This gear drives the rear axle of a solar toy car and also holds that axle sideways, with 0.5 mm of play, between two plywood plates whose inner faces are 10 mm apart. The axle is smooth 2 mm steel.

It meshes with a nylon pinion: 10 teeth, module 0.5, 20 degrees, profile shift +0.4. The centres are 16.5 mm, but may vary by 0.15 mm each way. Measured from the middle of the gap toward the motor's plate, the pinion's teeth run from −1.0 to +4.5 mm. Screw heads on that plate leave a free radius of 15.5 mm round the axle.

The ratio is 5.6 to 1 at 500 rpm, dry. A stalled motor puts 13 mN m on it, and it must not slip. It is pushed on by hand. The yearly need is 20,000.

The ratio gives 56 teeth. A shift of −0.4 balances the pinion's and keeps the centres at 16.5 mm. The tips reach 14.3 mm radius, inside the screw heads. Thinning the teeth by 0.2 mm gives backlash, so the pair still runs free when the centres close up. I mould it in acetal, which slides dry on nylon and wood.

The hub is 10 − 0.5 = 9.5 mm long, and both ends are thrust faces. The teeth are 3 mm wide and sit toward the motor's plate, where the hub stands only 0.75 mm proud, so they stay within the pinion's length. Between hub and rim the web is cored from both sides to 1.5 mm.

The short end has a conical pocket, 3.6 mm across. The mould's gate is cut off inside it, so no stub can rub on the plate.

Three crush ribs, 4.5 mm long, grip the axle by 0.08 mm. Their length allows for age: acetal relaxes under constant strain and can lose half its grip in a year. Ribs of 3 mm would seat at 20 N or more, which at 1 mm radius holds at least 20 mN m against 13 when new, but a year could leave 10 mN m, and the gear might slip. Ribs of 4.5 mm take 30 N or more to seat, and half of that still holds 15 mN m.

The model, in build123d:

```python
"""Gear. The teeth stand on z = 0; the hub's long end, below them, takes the axle first, and the ribs run from the gate's pocket to just below the teeth.

z points to the motor's plate, and z = 0 lies 1 mm from the middle of the gap toward it. The plates are called keels here."""

import math
from build123d import *

KEEL_GAP = 10
SIDE_PLAY = 0.5  # of each axle
LEAD_IN = 0.3  # at bores and shaft ends
DRAFT = 1  # of the mouldings
GUIDE_BORE = 2.05
RIB_BORE = 1.92  # inside the ribs' crests: 0.08 tight
RIBS = 3
RIB_W = 0.35
RIB_RAMP = 0.5
GEAR_RIB_L = 4.5  # holds a stalled motor even when the acetal has lost half its grip
MODULE = 0.5
PRESSURE_ANGLE = 20
GEAR_TEETH = 56
SHIFT = 0.4  # plus on the pinion, minus on the gear
GEAR_THINNING = 0.2  # the backlash
DEDENDUM = 1.5  # in modules
TOOTH_APEX = 1  # under the involute the flanks run to a point at this radius, which clears the pinion's tips
ROOT_R = 0.15
GEAR_FACE = 3
GEAR_WEB = 1.5
GEAR_WEB_R = 0.5
GEAR_RIM_D = 23.5  # inside the rim
GEAR_HUB_D = 5
GEAR_HUB_L = KEEL_GAP - SIDE_PLAY  # it spans the keels' gap, and so holds the rear axle sideways
GEAR_HUB_PROUD = 0.75  # toward the motor's keel
GATE_POCKET_D = 3.6  # in that end of the hub: it holds the gate, and the ring round it runs on the keel
GATE_POCKET_ANGLE = 118  # the point of the drill that takes the gate off
UP = (Align.CENTER, Align.CENTER, Align.MIN)
DOWN = (Align.CENTER, Align.CENTER, Align.MAX)


def lean(height):
    """What a moulded wall of this height gives way by its draft."""
    return height * math.tan(math.radians(DRAFT))


def bore_section(d, start, end, both=False):
    """Half section of a bore along z, to be revolved, with a lead-in at its start or at both ends."""
    mouth = [(d / 2, end - LEAD_IN), (d / 2 + LEAD_IN, end)] if both else [(d / 2, end)]
    with BuildSketch(Plane.XZ, mode=Mode.PRIVATE) as section:
        Polygon((0, start), (d / 2 + LEAD_IN, start), (d / 2, start + LEAD_IN), *mouth, (0, end), align=None)
    return section.sketch


def ribbed_bore(start, end, rib_length):
    """The room in a hub along z: the shaft enters at its start, and meets the ribs toward its end."""
    with BuildPart(mode=Mode.PRIVATE) as bore:
        revolve(bore_section(GUIDE_BORE, start, end), Axis.Z)
        with Locations((0, 0, end - rib_length)):
            with PolarLocations(GUIDE_BORE / 2, RIBS):  # ribs
                Box(RIB_W, RIB_W, rib_length, align=UP, mode=Mode.SUBTRACT)
            Cylinder(RIB_BORE / 2, rib_length, align=UP)  # their crests
            Cone(GUIDE_BORE / 2, RIB_BORE / 2, RIB_RAMP, align=UP)  # their lead-in
    return bore.part


def gear_outline(teeth, shift, thinning=0):
    """Involute teeth, the first of them on +x."""
    alpha = math.radians(PRESSURE_ANGLE)
    pitch = MODULE * teeth / 2
    base, tip, root = pitch * math.cos(alpha), pitch + MODULE * (1 + shift), pitch - MODULE * (DEDENDUM - shift)
    thickness = MODULE * (math.pi / 2 + 2 * shift * math.tan(alpha)) - thinning

    def flank(r, side):
        angle = math.acos(min(base / r, 1))
        half = thickness / (2 * pitch) + math.tan(alpha) - alpha - (math.tan(angle) - angle)
        return r * math.cos(half), side * r * math.sin(half)

    foot = max(base, root + 2 * ROOT_R)
    radii = [foot + (tip - foot) * (k / 5) ** 1.5 for k in range(6)]
    with BuildSketch(mode=Mode.PRIVATE) as tooth:
        with BuildLine():
            left, right = (Spline([flank(r, side) for r in radii]) for side in (1, -1))
            ThreePointArc(left @ 1, (tip, 0), right @ 1)
            Polyline(left @ 0, (TOOTH_APEX, 0), right @ 0)
        make_face()
    with BuildSketch(mode=Mode.PRIVATE) as outline:
        Circle(root)
        with PolarLocations(0, teeth):
            add(tooth.sketch)
        fillet([v for v in outline.vertices() if abs(math.hypot(v.X, v.Y) - root) < 1e-4], ROOT_R)
    return outline.sketch


def gate_pocket_depth(d):
    """How far the conical pocket lies below the hub's end at this diameter."""
    return (GATE_POCKET_D - d) / 2 / math.tan(math.radians(GATE_POCKET_ANGLE / 2))


recess = (GEAR_FACE - GEAR_WEB) / 2
high = GEAR_FACE + GEAR_HUB_PROUD
low = high - GEAR_HUB_L
hub, rim, pocket = GEAR_HUB_D / 2, GEAR_RIM_D / 2, GATE_POCKET_D / 2
with BuildPart() as gear:
    extrude(gear_outline(GEAR_TEETH, -SHIFT, GEAR_THINNING), GEAR_FACE)
    with Locations((0, 0, low)):
        Cylinder(hub, GEAR_HUB_L, align=UP)
    with BuildSketch(Plane.XZ) as coring:  # on both sides, to an even web
        for floor, top in ((recess, low), (recess + GEAR_WEB, high)):
            give = lean(abs(top - floor))
            corners = [(hub, floor), (rim, floor), (rim + give, top), (hub - give, top)]
            Polygon(*(corners if top > floor else reversed(corners)), align=None)
        fillet(coring.vertices().filter_by_position(Axis.Y, 0, GEAR_FACE), GEAR_WEB_R)
    revolve(axis=Axis.Z, mode=Mode.SUBTRACT)
    add(ribbed_bore(low, high, GEAR_RIB_L + gate_pocket_depth(RIB_BORE)), mode=Mode.SUBTRACT)
    with Locations((0, 0, high)):  # pocket for the gate
        Cone(0, pocket, gate_pocket_depth(0), align=DOWN, mode=Mode.SUBTRACT)

result = gear.part
```
